Inside a milling vise, this nut turns a screw's thrust into a forward and downward push on the moving jaw. Lengths run from the screw's shoulder, which the nut touches when fully open; heights from the screw's axis. The screw is Tr14 × 2 left-hand, with a plain 11.4 mm shank up to 23.5 mm; when the vise is shut, 80 mm further on, its thread still reaches 73.5 mm past the nut's rear. The nut slides on a rail at −13.5 mm, under ways whose undersides are at 7 mm, in a 46 mm channel with a 32 mm gap above. A 14 mm half-ball, centred at 31.5 mm length and 27 mm height, presses back with 20.5 kN and up with 10 kN, its flat 33° off upright. The jaw's pocket ends at 35.5 mm height, and ahead of the ball its guide hangs down to 12.5 mm. An M16 set screw meets the nut from behind at 27 mm height. Oiled, with some cutting fluid. 3,000 a year.

The part is a threaded block with a hook on top, cast in ductile iron (EN-GJS-700-2), then milled, bored and threaded.

It is 72 mm long. The first 23.5 mm are bored to 15 mm and back over the shank, so the other 48.5 mm always run on full thread: 21.7 kN / 990 mm² = 22 MPa.

Shoulders 45 mm wide run 0.05 mm below the ways and take the lift and the tipping.

The hook's neck is the weak section, about 21 × 31.9 mm. Its bending stress is (20.5 kN × 9 mm + 10 kN × 15 mm) / 2,345 mm³ = 143 MPa. The throat in front raises this to an estimated 306 MPa, still to be tested, against a yield of 400 MPa. For that reason the throat leaves the deck in a 9 mm radius, blends into the face at 5.5 mm, and a 45° heel backs the neck.

CAD program (CadQuery, mm):

```python
"""Wedge nut."""

from math import cos, radians, sin, tan
import cadquery as cq

PLAY = 0.05
DRAFT = 1.5
BED_H = 40
GAP = 32
LIP_Z = 30
AXIS_Z = 23
RAIL_Z = 9.5
THRUST_SEAT_X = -89
CLOSE_X = 60
OPENING = 80
PLATE_T = 10.5
WEDGE = 33
SEAT_X = -15
SEAT_Z = 10
THREAD_D = 14
PITCH = 2
FLANK = 15
CREST_GAP = 0.25
SHOULDER_L = 4.5
THREAD_X = 28
CAGE_T = 2
RACE_T = 2.75
PITCH_R = THREAD_D / 2 - PITCH / 4
SCREW_X = THRUST_SEAT_X + CAGE_T + 2 * RACE_T
NUT_L, NUT_W, NUT_BORE, DECK_Z = 72, 45, 15, 11
HOOK_X, HOOK_Z, NOSE_Z = 6.5, 34, 33
THROAT_R, THROAT_ARC, HOOK_R = 9, 55, 5.5  # the throat leaves the deck in a wide arc where it is pulled hardest, then blends into the face
FACE_Z = DECK_Z + THROAT_R - (THROAT_R - HOOK_R) * cos(radians(THROAT_ARC)) + HOOK_R * sin(radians(WEDGE))  # foot of the hook's face, just under the half-ball
HEEL_Z = 18.5  # a 45 degree heel backs the hook's neck
NUT_X = SCREW_X + SHOULDER_L + OPENING
NUT_BORE_L = THREAD_X - SHOULDER_L  # only this plain bore backs over the shank: the whole thread carries at every opening
NUT_THREAD_X = NUT_BORE_L - PITCH - (OPENING + THREAD_X + PITCH / 2) % PITCH  # first groove, over a crest of the screw
JAW_X = CLOSE_X - PLATE_T


def groove_width(r, width, way=-1):
    """A thread groove's width at its root (way -1) or mouth (1), from that at the pitch radius."""
    return width + way * 2 * abs(r - PITCH_R) * tan(radians(FLANK))


def thread_grooves(root_r, open_r, width, start, turns):
    """Turns of a left-hand trapezoidal groove about X."""
    root, mouth = groove_width(root_r, width) / 2, groove_width(open_r, width, 1) / 2
    helix = cq.Workplane(obj=cq.Wire.makeHelix(PITCH, PITCH, PITCH_R, lefthand=True))
    turn = (
        cq.Workplane("XZ")
        .polyline([(root_r, -root), (open_r, -mouth), (open_r, mouth), (root_r, root)])
        .close()
        .sweep(helix, isFrenet=True)
        .val()
    )
    places = [cq.Location(cq.Plane.named("YZ", (start + k * PITCH, 0, 0))) for k in range(turns)]
    return cq.Workplane("XY").newObject([turn.moved(place) for place in places])


def hook_x(z):
    """Where the hook's overhanging face lies at height z of the nut."""
    return JAW_X + SEAT_X - NUT_X + (z - (BED_H + SEAT_Z - AXIS_Z)) * tan(radians(WEDGE))


sole = RAIL_Z - AXIS_Z
blend_x = hook_x(FACE_Z) + HOOK_R * (cos(radians(WEDGE)) - sin(radians(THROAT_ARC)))
blend_z = DECK_Z + THROAT_R * (1 - cos(radians(THROAT_ARC)))
throat_x = blend_x + THROAT_R * sin(radians(THROAT_ARC))

body = (
    cq.Workplane("XZ")
    .moveTo(hook_x(NOSE_Z), NOSE_Z)
    .lineTo(hook_x(FACE_Z), FACE_Z)
    .tangentArcPoint((blend_x, blend_z), relative=False)
    .tangentArcPoint((throat_x, DECK_Z), relative=False)
    .lineTo(NUT_L, DECK_Z)
    .lineTo(NUT_L, sole)
    .lineTo(0, sole)
    .lineTo(0, HEEL_Z - HOOK_X)
    .lineTo(HOOK_X, HEEL_Z)
    .lineTo(HOOK_X, HOOK_Z)
    .lineTo(hook_x(NOSE_Z), HOOK_Z)
    .close()
    .extrude((GAP - 2 * PLAY) / 2, both=True)
    .edges(cq.selectors.NearestToPointSelector((HOOK_X, 0, HEEL_Z)))
    .fillet(HOOK_R)
)

# shoulders under the ways
shoulder_h = LIP_Z - RAIL_Z - PLAY
top_w = NUT_W - 2 * shoulder_h * tan(radians(DRAFT))
shoulders = (
    cq.Workplane("YZ")
    .polyline([
        (-NUT_W / 2, sole),
        (NUT_W / 2, sole),
        (top_w / 2, sole + shoulder_h),
        (-top_w / 2, sole + shoulder_h),
    ])
    .close()
    .extrude(NUT_L)
)

turns = int((NUT_L - NUT_THREAD_X) / PITCH) + 2
result = (
    body.union(shoulders)
    .cut(cq.Workplane("YZ").circle((THREAD_D - PITCH) / 2).extrude(NUT_L))
    .cut(cq.Workplane("YZ").circle(NUT_BORE / 2).extrude(NUT_BORE_L))
    .cut(thread_grooves(THREAD_D / 2 + CREST_GAP, (THREAD_D - PITCH) / 2 - 0.2, PITCH / 2, NUT_THREAD_X, turns))
)
```
